- Carries a vehicle's controls, wired on the bench and then fitted as one unit from the front.
- Datum: the lower left of four M6 fixing points on a steel wall, which form a rectangle 600 x 154 mm. Spacers hold the plate 8 mm off the wall.
- Computer, 1.6 kg: four M4 screws, 206 x 100 mm, centred 115 mm to the right. All units are centred 77 mm up.
- Rail with four modules, 2.4 kg: M4 screws at 245 and 455 mm. Circuit board: M3 screws, 90 x 120 mm, centred at 537 mm.
- Free height: from 18 mm below the datum to 176 above. A sensor's nut ends 24 mm left of it.
- Dry air, some vibration.
- 300 a year.

About 4 kg of units hang on six screws. A flat 2 mm sheet bears their weight, but held only at the brief's four points it would be too limp for a vehicle. Without counting the units' own stiffness, 116 mm⁴ over a span of 600 mm and 5.7 kg with the sheet would give about 7 Hz, and a jolt of 1 g toward the wall would bend it by 6.5 mm. The rail's screws end 3 mm behind the sheet and leave 5 of the 8 mm there, so the left one, which would move about 6.2, would strike the wall. The plate therefore has two more 6.6 mm holes, 300 mm to the right of the datum, level with the lower and upper fixing points. That halves the span, raises the 7 Hz to 28, cuts the 6.5 mm to under 0.5 and still needs no bends. Each takes one more M6 screw and 8 mm spacer, and the wall's designer is asked for an M6 thread behind each. Galvanised DX51D is laser cut and used as it is; zinc protects it in dry air and saves painting.

The plate measures 620 x 174 mm. That puts 10 mm of sheet round the fixing points and keeps it clear of the sensor on the left and of whatever lies above and below.

With only 8 mm behind it, loose nuts would be hard to hold. Six 5.4 mm holes take clinch nuts M4 for computer and rail, and four 4.2 mm holes take clinched standoffs for the board. Every screw then goes in from the front, on the bench as well as in the vehicle. The fixing holes are 6.6 mm, which gives the M6 screws some play. The corners are rounded to 5 mm.

CAD program (build123d, mm):

```python
"""Electronics plate.

Seen from the front, x points right and z up. The brief's datum lies at x = -265, z = 992; the back of the plate is at y = 0 and its front at y = -2.
"""

from math import radians, sin, tan
from build123d import *

TRAY_X = (-275, 345)
TRAY_Z = (982, 1156)
TRAY_T = 2
TRAY_SCREWS = [(x, z) for x in (-265, 35, 335) for z in (992, 1146)]  # the middle pair halves the span
TRAY_MID = sum(TRAY_Z) / 2
COMPUTER_X = -150
COMPUTER_SCREWS = (206, 100)
RAIL_SCREWS = (-20, 190)
IO_X = 272
IO_HOLES = (90, 120)
SIDES = (-1, 1)
FREE = {3: 3.4, 4: 4.5, 5: 5.5, 6: 6.6, 8: 9, 10: 11, 12: 13.5, 16: 17.5}  # ISO 273 clearance holes
CLINCH = {4: 5.4, 5: 6.4, 6: 8.7}  # holes for self-clinching nuts


def grid(w, h, centre=(0, 0)):
    return [(centre[0] + a * w / 2, centre[1] + b * h / 2) for a in SIDES for b in SIDES]


def rect(a0, a1, b0, b1, r=0):
    return [(a0, b0, r), (a1, b0, r), (a1, b1, r), (a0, b1, r)]


def profile(plane, points):
    """A closed outline through (a, b) or (a, b, corner radius)."""
    corners, stops = [Vector(p[0], p[1]) for p in points], []
    for k, corner in enumerate(corners):
        r = points[k][2] if len(points[k]) > 2 else 0
        back, ahead = (corners[k - 1] - corner).normalized(), (corners[(k + 1) % len(corners)] - corner).normalized()
        half = radians(back.get_angle(ahead)) / 2
        stops.append([corner + back * (r / tan(half)), corner + (back + ahead).normalized() * (r / sin(half) - r), corner + ahead * (r / tan(half))] if r else [corner])
    with BuildSketch(plane) as sketch:
        with BuildLine():
            for before, stop in zip(stops[-1:] + stops, stops):
                if (stop[0] - before[-1]).length > 1e-6:
                    Line(before[-1], stop[0])
                if len(stop) == 3:
                    ThreePointArc(*stop)
        make_face()
    return sketch.sketch


def holes(plane, d, points, depth=None):
    with Locations(plane), Locations(*points):
        Hole(d / 2, depth)


def tray_nuts():
    return grid(*COMPUTER_SCREWS, (COMPUTER_X, TRAY_MID)) + [(x, TRAY_MID) for x in RAIL_SCREWS]


with BuildPart() as p:
    extrude(profile(Plane.XZ, rect(*TRAY_X, *TRAY_Z, 5)), TRAY_T)
    holes(Plane.XZ, FREE[6], TRAY_SCREWS)
    holes(Plane.XZ, CLINCH[4], tray_nuts())
    holes(Plane.XZ, 4.2, grid(*IO_HOLES, (IO_X, TRAY_MID)))  # clinch standoffs

result = p.part
```
